The carriage of a robot track pulls itself along by this rack; 150 a year.

Positions along the track are from the pinion's place with the carriage at zero. The pinion (module 2, 30 teeth, 20°, 22 wide) travels from −370 to +1,670. An oiling gear of felt, module 2, runs on the same teeth 188.5 ahead of it and must stay in mesh too.

The rack lies on a milled seat, with the teeth facing sideways. The pinion's lower face is 1 mm above that seat. Behind the rack is a straight shoulder 3 mm high, 22 mm from the pitch line. M6 threads at 152 pitch lie in the seat, 9 mm in front of the shoulder; one is at 869.

The drive pushes with 3,000 N, and 5,300 N at peak, at up to 0.9 m/s. The teeth are oiled but not enclosed in a gearbox.

Pinion and felt gear together sweep from −370 to 1,858.5, or 2,228.5 mm. I take 368 teeth, 2,312 mm, so both stay in mesh with a margin at each end.

The section is 24 mm square: 22 mm behind the pitch line to the shoulder and 2 mm of tooth in front, with 1 mm beyond the pinion's width on either side. At peak the tooth root sees about 5,300 / (22 × 2 × 0.48) = 250 MPa, which suits C45. The flanks are induction-hardened against wear. Hardening one side bends a bar this long, so all four sides are ground afterwards.

The teeth's separating force, 5,300 × tan 20° = 1.9 kN, goes into the shoulder. Fifteen 6.6 mm holes take the M6 screws, which clamp the rack against the thrust along it.

The part in FreeCAD (millimetres):

```python
"""Rack. x = 0 is its pitch line, y = 0 its middle, 735.1 ahead of the pinion's place with the carriage at zero, and z = 0 the seat."""

import math
import FreeCAD as App
import Part
from FreeCAD import Vector

CLEAR = {3: 3.4, 4: 4.5, 5: 5.5, 6: 6.6, 8: 9, 10: 11, 12: 13.5, 16: 18}


def row(middle, pitch, count):
    return [middle + (k - (count - 1) / 2) * pitch for k in range(count)]


PINION_MODULE, PINION_TEETH = 2, 30
BACKLASH = 0.1

RAIL_L = 3040
RAIL_MID = 600
SEAT_L = RAIL_L / 2
DRIVE_X, DRIVE_Y = 35, -345
RACK_SIZE, RACK_TEETH, RACK_PITCH = 24, 368, 152
RACK_MID = DRIVE_Y + 117 * math.pi * PINION_MODULE
RACK_L, RACK_X = RACK_TEETH * math.pi * PINION_MODULE, DRIVE_X + PINION_MODULE * PINION_TEETH / 2
RACK_BACK = RACK_X - PINION_MODULE + RACK_SIZE
RACK_SCREW_X = RACK_BACK - 9

RACK_SCREWS_Y = [y for y in row(RAIL_MID, RACK_PITCH, 2 * round(SEAT_L / RACK_PITCH)) if abs(y - RACK_MID) < RACK_L / 2 - 15]

m, lean = PINION_MODULE, math.tan(math.radians(20))


def half(depth):
    return (math.pi * m / 2 + BACKLASH) / 2 - depth * lean


gaps = [(x, y + side * half(x)) for y in row(0, math.pi * m, RACK_TEETH - 1) for x, side in ((-m, -1), (1.25 * m, -1), (1.25 * m, 1), (-m, 1))]
corners = [(-m, -RACK_L / 2), *gaps, (-m, RACK_L / 2), (RACK_SIZE - m, RACK_L / 2), (RACK_SIZE - m, -RACK_L / 2)]
profile = Part.makePolygon([Vector(x, y, 0) for x, y in corners + corners[:1]])
rack = Part.Face(profile).extrude(Vector(0, 0, RACK_SIZE))

holes = [Part.makeCylinder(CLEAR[6] / 2, RACK_SIZE + 2, Vector(RACK_SCREW_X - RACK_X, y - RACK_MID, -1)) for y in RACK_SCREWS_Y]

result = rack.cut(holes)
Part.show(result)
```
